- The upright side member of a guided vehicle's welded frame. One shape serves left and right.
- Datum: mid-length, on top of the floor plate. x forward, heights upward, in mm.
- Stands on the floor plate, which offers a straight line from x = -400 to 400.
- Carries the bridge over the drive wheel: underside 206 high, x = 80 to 370.
- A cross wall 206 high meets its inner face at x = -4 to 0.
- A wheel box meets the same face from x = -400 to -215, its top 109 high.
- Load: half of a 250 kg loaded vehicle, between axles at x = -330 and 225.
- Indoors, painted with the frame. 100 a year.

Two heights are given, so the beam has two: 206 under the bridge and at the cross wall, and 119 along the wheel box, 10 above its top so that a fillet weld has something to sit on. A slope from x = -215 to -40 joins them.

It is 4 mm S235, laser-cut, and needs no bend because the floor plate and bridge hold its edges. Half of 250 kg is 1,226 N. At the middle of the 555 span it makes 1,226 × 555 / 4 = 170 N m. The weakest place is the rear end of the rear window, where strips 35 and 32 high remain. Together they give about 10,000 mm³, so at most 17 MPa. The shear bends each strip by about 30 MPa more.

That leaves room for three windows, with corners of R20 and R25, which take about 1.4 kg out of 4.4.

The part in FreeCAD (millimetres):

```python
"""Side beam, drawn lying flat: x is forward, heights run along y, and the thickness along z."""

import FreeCAD as App
import Part
from FreeCAD import Vector

FLOOR_Z = 38
FLOOR_T = 4
FLOOR_TOP = FLOOR_Z + FLOOR_T
BEAM_T = 4
BEAM_L = 800
BRIDGE_Z = 248
BOX_Z = 145
BOX_T = 6
BOX_TO = -215


def upright_edges(shape):
    return [e for e in shape.Edges if abs(e.CenterOfMass.z - BEAM_T / 2) < 0.01]


def window(x0, x1, y0, y1, radius):
    opening = Part.makeBox(x1 - x0, y1 - y0, BEAM_T + 2, Vector(x0, y0, -1))
    return opening.makeFillet(radius, upright_edges(opening))


high, low = BRIDGE_Z - FLOOR_TOP, BOX_Z + BOX_T + 10 - FLOOR_TOP
points = [(-BEAM_L / 2, 0), (BEAM_L / 2, 0), (BEAM_L / 2, high), (-40, high), (BOX_TO, low), (-BEAM_L / 2, low)]
outline = Part.makePolygon([Vector(x, y, 0) for x, y in points + points[:1]])
beam = Part.Face(outline).extrude(Vector(0, 0, BEAM_T))
beam = beam.makeFillet(10, [e for e in upright_edges(beam) if e.CenterOfMass.y > 1])
for x in (30, 210):
    beam = beam.cut(window(x, x + 150, 40, high - 40, 25))
beam = beam.cut(window(-180, -40, 35, low - 15, 20))

result = beam
Part.show(result)
```
